Behind a robot's chest cover we need something to hold a circuit board and a camera that looks straight down. It fixes to the front edges of two upright frame sides: take their front plane, the centre line and the lower screws' height as datum, with M4 threads 77 mm either side at 0 and 130 mm up. The 90 × 60 mm board faces forward, centred 55 mm up on an 80 × 50 mm pattern of M3 screws; the 72 g camera, 88 × 22 mm, has its back 43 mm below datum and its centre 37 mm ahead, with two M3 threads 45 mm apart; cables up to 7 mm thick come through from behind near 3 and 110 mm up. Down at the camera the cover's inside is about 59 mm ahead at the middle but only 39 mm at 82 mm out. It's dry inside, and we make 100 a year.

One face looks forward and one looks down, so a single bent sheet does both jobs. It is lasered from 3 mm 5052-H32, which takes the 4 mm inside radius of the bend without trouble. The M3 board threads are tapped straight into the sheet, six pitches deep.

The upright part is 164 mm wide, to cover both frame sides, and takes four M4 screws. The lip reaches 47 mm ahead. At full width its corners would run into the cover, which is only 39 mm ahead out there, so the lip is 90 mm wide, about the camera's own length. The sheet widens again from 20 mm below the datum, well above the bend, so the bend line is straight and short.

Two 26 mm holes on the centre line, one below and one above the board, pass the cables and their plugs.

The part in build123d (millimetres):

```python
"""Chest plate. Carries the hub board, and on its lip the camera that looks down from under the hem.

Drawn where it stands in the robot, which faces -y, with z up: the brief's datum is at x = 0, y = 3, z = 1095.
"""

import math
from build123d import *

CLEAR = {3: 3.4, 4: 4.5, 5: 5.5, 6: 6.6, 8: 9}
TRAY_R = 4
TORSO_IN = 72
TORSO_OUT = 82
TORSO_FRONT = 3
SHEET_T = 3
PLATE_SCREWS = (1095, 1160, 1225)
CHEST_TOP, CHEST_Z, CHEST_LIP, CHEST_LIP_X = 1240, 1052, -44, 45
CHEST_EDGE = [(CHEST_LIP_X, 1075), (TORSO_OUT, 1087), (TORSO_OUT, CHEST_TOP)]
CHEST_CAMERA_Y = -34
HUB_BOARD_Z = 1150
HUB_HOLES = [(x, y) for x in (40, -40) for y in (25, -25)]
Y = Vector(0, 1, 0)
Z = Vector(0, 0, 1)
CUT, KEEP = Mode.SUBTRACT, Mode.INTERSECT


def side_plane(x=0):
    """Sketch in y, z; extrudes along +x."""
    return Plane.YZ.offset(x)


def front_plane(y=0):
    """Sketch in x, z; extrudes along -y."""
    return Plane.XZ.offset(-y)


def outline(*corners):
    """A face through corners (u, v) or (u, v, radius)."""
    points, runs = [Vector(c[0], c[1]) for c in corners], []
    for k, corner in enumerate(corners):
        here = points[k]
        back, on = (points[k - 1] - here).normalized(), (points[(k + 1) % len(points)] - here).normalized()
        r, half = corner[2] if len(corner) > 2 else 0, math.radians(back.get_angle(on)) / 2
        leg = r / math.tan(half)
        runs.append((here + back * leg, here + (back + on).normalized() * (r / math.sin(half) - r), here + on * leg) if r > 0 else (here,))
    edges = []
    for run, following in zip(runs, runs[1:] + runs[:1]):
        if len(run) == 3:
            edges.append(Edge.make_three_point_arc(*run))
        if (following[0] - run[-1]).length > 1e-5:
            edges.append(Edge.make_line(run[-1], following[0]))
    face = Face(Wire(edges))
    return face if face.normal_at().Z > 0 else -face


def both_sides(*corners):
    """Corners of one half, and their mirror image across u = 0."""
    return [*corners, *[(-c[0], *c[1:]) for c in corners[::-1] if c[0]]]


def rods(spots, way, d, length, mode=Mode.ADD):
    """Cylinders that start at spots and run along way."""
    with Locations([Plane(Vector(spot), z_dir=way) for spot in spots]):
        Cylinder(d / 2, length, align=(Align.CENTER, Align.CENTER, Align.MIN), mode=mode)


def holes(spots, way, d, depth):
    rods(spots, way, d, depth, CUT)


def across(plane, face, amount, mode=Mode.ADD, both=False, taper=0):
    """Extrudes an outline from a plane."""
    with BuildSketch(plane) as sketch:
        add(face)
    extrude(sketch.sketch, amount, both=both, taper=taper, mode=mode)


def on_y(y, spots, x=0, z=0):
    return [Vector(x + u, y, z + v) for u, v in spots]


def on_z(z, spots, x=0, y=0):
    return [Vector(x + u, y + v, z) for u, v in spots]


SIDE_X = (TORSO_IN + TORSO_OUT) / 2

back, t = TORSO_FRONT, SHEET_T
with BuildPart() as plate:
    across(side_plane(), outline((back, CHEST_TOP), (back - t, CHEST_TOP), (back - t, CHEST_Z + t, TRAY_R), (CHEST_LIP, CHEST_Z + t), (CHEST_LIP, CHEST_Z), (back, CHEST_Z, TRAY_R + t)), TORSO_OUT, both=True)
    across(front_plane(), outline(*both_sides((CHEST_LIP_X, 1000), *CHEST_EDGE)), 100, KEEP, True)
    holes([(x, back, z) for x in (SIDE_X, -SIDE_X) for z in PLATE_SCREWS[::2]], -Y, CLEAR[4], t)
    holes(on_y(back, HUB_HOLES, 0, HUB_BOARD_Z), -Y, 3, t)
    holes(on_y(back, [(0, 1205), (0, 1098)]), -Y, 26, t)
    holes(on_z(CHEST_Z, [(22.5, 0), (-22.5, 0)], 0, CHEST_CAMERA_Y), Z, CLEAR[3], t)

result = plate.part
```
